- Holds a trip solenoid and its terminal block between two upright cage plates, 83 mm apart.
- Datum: the solenoid's vertical axis, 39 mm from the inner plate. Only that plate can carry the shelf.
- Solenoid: 30 mm body below, M12 × 1 neck 12 mm long, and a 6 mm nut above. It pushes upward with 120 N.
- Terminal block: 42 × 20 mm, hung below and centred 44 mm behind the axis. It has a peg of 4.2 mm and an M4 screw, 15.5 mm either side of its centre; the peg is nearer the solenoid.
- The trip lever's heel must land on the top face, 41 mm in front of the axis.
- The outer plate is fitted last and must pass the shelf freely.
- Indoors; 2,000 a year.

Everything here sits on one level, so a flat laser-cut plate is enough, welded along its edge to the inner plate. S235 welds easily.

It is 115 mm long. In front it runs 48 mm from the solenoid's axis, which catches the lever's heel with 7 mm to spare. Behind, it runs 67 mm and covers the terminal block by 2 mm. It is 80 mm wide, which leaves 3 mm to the outer plate.

The thickness is 4 mm. That leaves room for the nut on the 12 mm neck and gives the M4 screw a tapped hole, so no loose nut is needed. The solenoid's reaction bends the weld line with 120 × 39 = 4.7 N·m: 4,700/307 = 15 MPa.

The neck passes a 12.5 mm hole. A 4.5 mm hole takes the peg, which stops the block turning. The two free corners are rounded.

The part in CadQuery (millimetres):

```python
"""Coil shelf.

The solenoid's axis stands at x = -94, y = -349; the front is toward -x, the inner plate toward +y, and z = 0 is the underside.
"""

import cadquery as cq

SIDES = (-1, 1)
CLEAR = {4: 4.5, 5: 5.5, 6: 6.6, 8: 9, 10: 11, 12: 13.5}
SHEET, PLATE = 4, 5
INSIDE = 301
OUTSIDE = INSIDE + SHEET
INNER_Y = -OUTSIDE - PLATE
OUTER_Y = -393
COIL = -94
COIL_Y = -349
TERMINALS_X = -50
TERMINALS = (42, 20, 12)
TERMINAL_FIXING = 15.5
BLOCK_PEG, BLOCK_SCREW = [(TERMINALS_X + s * TERMINAL_FIXING, COIL_Y) for s in SIDES]

rear = TERMINALS_X + TERMINALS[0] / 2 + 2  # it runs on behind the coil to carry the terminal block
shelf = (
    cq.Workplane("XY")
    .polyline([(-142, INNER_Y), (-142, OUTER_Y + 3), (rear, OUTER_Y + 3), (rear, INNER_Y)])
    .close()
    .extrude(SHEET)
    .edges("|Z and <Y")
    .fillet(3)
    .faces(">Z")
    .workplane(origin=(0, 0, 0))
    .pushPoints([(COIL, COIL_Y)])
    .hole(12.5)
    .pushPoints([BLOCK_PEG])
    .hole(CLEAR[4])
    .pushPoints([BLOCK_SCREW])
    .hole(4)
)

result = shelf
```
